- Purpose: catch a drone's camera gimbal if one of its soft mounts lets go, and take hard landings before the mounts do. In normal flight it touches nothing that moves.
- Datum: underside of the gimbal's plate on the pin's axis, z up.
- Plate: 1.4 thick, hole 6.8 across; it floats by about 1 in every direction.
- Roof above: underside at z 9.4, top at z 11.2, with a 2.6 hole on the axis, reached from above.
- A turning cup 25.6 across has its axis 18.5 away, with its rim just under the plate. A side wall stands 6 away on the other side.
- The gimbal's strut turns with the cup and passes under the pin. Its top, with its cover, is at z -3.3, and the corners there reach 16.6 from the cup's axis.
- It goes in from below after the gimbal is hung.
- Load: 210 g hanging, 2.1 N, multiplied in a hard landing.
- Outdoors, -20 to 50 °C.
- 6,000 a year.

The pin must pass up through a 6.8 mm hole, yet stop the plate from coming down past it. So the shank is thin and the head stays below.

The shank starts at 4.8 mm and tapers slightly for draft, which leaves just over 1 mm all round, hardly more than the float. It reaches the roof's underside, where a thread-forming screw from above enters a pilot hole 8 mm deep.

The head is a bar 8.8 mm long, 5 mm wide and 1.5 mm thick. It overlaps the hole by 1 mm at each end and hangs 1.5 mm under the plate, outside the normal float. With the plate hard over against the shank, one end may overlap by 2 mm and the other not at all, but a bar of 8.8 mm still can't pass a hole of 6.8 mm. Nothing on the pin keys the bar, and the screw tends to turn it as it is driven. Turned across, a 10 mm bar would stand 0.7 mm from the turning cup, less than the float, and could rub. This one leaves 1.3 mm, so it may come to rest at any angle. A round 8.8 mm head would clear the cup as well, but the bar's flat sides give pliers a grip while the screw is driven.

The part as drawn still misses a need. The bar's underside is at z -3.0, and even when it lies alongside the cup its inner edge is 15.9 mm from the cup's axis, so the corners of the strut's cover pass under it with only 0.3 mm to spare. The gimbal floats up by about 1 mm, so they can strike the head in normal flight. The top of the strut and of its cover must come down by 1 mm, which leaves 1.3 mm. The head can't give up that much, as it would be only 0.5 mm thick.

Glass-filled nylon takes the screw's thread directly and gives a little under a blow. It is injection moulded.

The part in CadQuery (millimetres):

```python
"""Anti-drop pin. Hangs from the roof through the gimbal's plate without touching it. Its T head takes a hard landing before the dampers do. The origin is on top of the head, 1.5 below the underside of the plate."""

import math
import cadquery as cq

WALL = 1.5
SLIDE_DRAFT = 0.6
PILOT = 1.75
GRILLE_Y = -62
BAY_Z = 100.3
PLATE_Z = 91.3
CATCH_AT = (18.4, -104)
CATCH_D = 4.8
CATCH_TRAVEL = 1.5


def tan(degrees):
    return math.tan(math.radians(degrees))


def bay_roof_z(y):
    """The underside of the gimbal bay's roof at y."""
    return BAY_Z + (GRILLE_Y - y) * tan(SLIDE_DRAFT)


CATCH_LENGTH = bay_roof_z(CATCH_AT[1]) - PLATE_Z + CATCH_TRAVEL
PILOT_R = (PILOT + 0.05) / 2
PILOT_DEPTH = 8

# the head is short enough to clear the turning cup at any angle
head = (
    cq.Workplane("XY")
    .rect(CATCH_D + 0.2, 2 * 4.4)
    .extrude(-WALL)
    .edges("|Z")
    .fillet(2)
)

# the drafted shank, with the pilot hole in its top
shank = (
    cq.Workplane("XZ")
    .polyline([
        (0, 0),
        (CATCH_D / 2, 0),
        (CATCH_D / 2 - CATCH_LENGTH * tan(SLIDE_DRAFT), CATCH_LENGTH),
        (PILOT_R, CATCH_LENGTH),
        (PILOT_R - PILOT_DEPTH * tan(SLIDE_DRAFT), CATCH_LENGTH - PILOT_DEPTH),
        (0, CATCH_LENGTH - PILOT_DEPTH),
    ])
    .close()
    .revolve(360, (0, 0, 0), (0, 1, 0))
)

result = head.union(shank)
```
